At the foot of a ring of UV tubes on a disinfection robot, wiring and lamp holders need a round cover that a cleaner can wipe. Yearly need: 20.

Zero is the upper face of the lamp plate, on the tower's axis. The plate is 265 mm across and supports the cover from below. The mast's foot ring, 172 mm outside and 100 mm inside, stands on top of it, with leads passing through the middle. The pedestal's flat top lies at −56 mm and must not be touched.

Through the cover pass eight holder bodies of 23 mm on a 230 mm circle from 22.5°, six M6 bolts on 136 mm from 0°, and four M6 screws on 186 mm from 45°. The bolts clamp it between plate and ring. The cover can be touched and lies over lamp wiring at mains voltage, so it must be earthed; the plate is bare aluminium and earthed.

An antenna behind limits the outside to 340 mm. The surface sees UV-C at close range.

A round cover, 20 a year, next to UV-C lamps: that points to spun aluminium. Spinning needs only a simple former, and UV-C does not make metal brittle as it does many plastics. I use 2 mm 5052-H32, powder coated. The underside is masked and stays bare out to 270 mm across, so that the bolts press bare metal onto the plate and earth the cover. The coat is itself a plastic: UV-C chalks it in time, and then the cover must be coated anew.

The top lies on the lamp plate and has a 100 mm hole that matches the foot ring. The skirt is 315 mm across, so 23 mm stays free between the plate's edge and its inside. It ends 0.5 mm above the pedestal. That way the clamped stack rests on the plate and not on the skirt.

The corner has a 4 mm inside radius, which the sheet can follow over the former and a cloth can follow afterwards.

The holes are drilled after spinning, when the sheet no longer moves: eight of 24 mm for the holders, and ten of 6.6 mm for bolts and screws.

The model, in build123d:

```python
"""Collar. z = 0 is the skirt's rim; the lamp plate's upper face lies at z = 55.5."""

import math
from build123d import *

SKIN = 2  # cover sheet
SEAM = 1  # gap between two covers; half of it stays under the skirt
DECK_Z = 318
PEDESTAL_H = 90
COLLAR_D, COLLAR_Z = 315, 466
SPUN_R = 4  # inside radius of the corner
LAMPS, LAMP_R, LAMP_START = 8, 115, 22.5
LAMP_END_D = 23
HEAD_SCREW_R = 93
BOLT_R = 68
BOLTS = 6
WAY_D = 100
CLEAR = {3: 3.4, 4: 4.5, 5: 5.5, 6: 6.6}
PEDESTAL_Z = DECK_Z + PEDESTAL_H
COLLAR_H = COLLAR_Z - PEDESTAL_Z - SEAM / 2


def ring(radius, count, start=0, at=(0, 0)):
    turns = [math.radians(start + 360 * k / count) for k in range(count)]
    return [(at[0] + radius * math.cos(a), at[1] + radius * math.sin(a)) for a in turns]


CAP_SCREWS = ring(HEAD_SCREW_R, 4, 45)


def beside(points, by, closed=False):
    """The line through the points, shifted to its left."""
    corners = [Vector(p) for p in points]
    ends = corners[1:] + corners[:closed]
    sides = [Vector(0, 0, 1).cross(b - a).normalized() for a, b in zip(corners, ends)]
    before, after = (sides[-1:] + sides[:-1], sides) if closed else (sides[:1] + sides, sides + sides[-1:])
    return [tuple(p + (m + n) * (by / (1 + m.dot(n))))[:2] for p, m, n in zip(corners, before, after)]


def outline(points, radii=0):
    """A polygon with rounded corners: one radius for all, or one for each."""
    radii = radii if isinstance(radii, list) else [radii] * len(points)
    with BuildSketch(mode=Mode.PRIVATE) as sketch:
        area = sum(a[0] * b[1] - b[0] * a[1] for a, b in zip(points, points[1:] + points[:1]))
        Polygon(*(points if area > 0 else points[::-1]), align=None)
        for point, radius in zip(points, radii):
            if radius:
                fillet(sketch.vertices().sort_by_distance(point)[0], radius)
    return sketch.sketch


def folded(points, t=SKIN, radii=None):
    """The section of a sheet that lies to the left of the points, with these inside radii at its bends."""
    radii = radii or [t] * (len(points) - 2)
    left = [(Vector(b) - Vector(a)).cross(Vector(c) - Vector(b)).Z > 0 for a, b, c in zip(points, points[1:], points[2:])]
    near = [0, *(r + t * turn for r, turn in zip(radii, left)), 0]
    far = [0, *(r + t * (not turn) for r, turn in zip(radii, left)), 0]
    return outline(points + beside(points, t)[::-1], near + far[::-1])


def holes(points, d, plane=Plane.XY, depth=None):
    """Tools to cut round holes in the open part: through all, or from the plane to that depth."""
    with BuildSketch(plane, mode=Mode.PRIVATE) as sketch:
        with Locations(*points):
            Circle(d / 2)
    return extrude(sketch.sketch, amount=-depth if depth else 1000, both=not depth, mode=Mode.PRIVATE)


def cut(*tools):
    add(list(tools), mode=Mode.SUBTRACT)


def collar_profile():
    """The outside from the rim up to the middle hole."""
    return [(COLLAR_D / 2, 0), (COLLAR_D / 2, COLLAR_H), (WAY_D / 2, COLLAR_H)]


with BuildPart() as collar:
    revolve(Plane.XZ * folded(collar_profile(), radii=[SPUN_R]), Axis.Z)
    cut(holes(ring(LAMP_R, LAMPS, LAMP_START), LAMP_END_D + 1))
    cut(holes(ring(BOLT_R, BOLTS) + CAP_SCREWS, CLEAR[6]))  # the six bolts and the four screws

result = collar.part
```
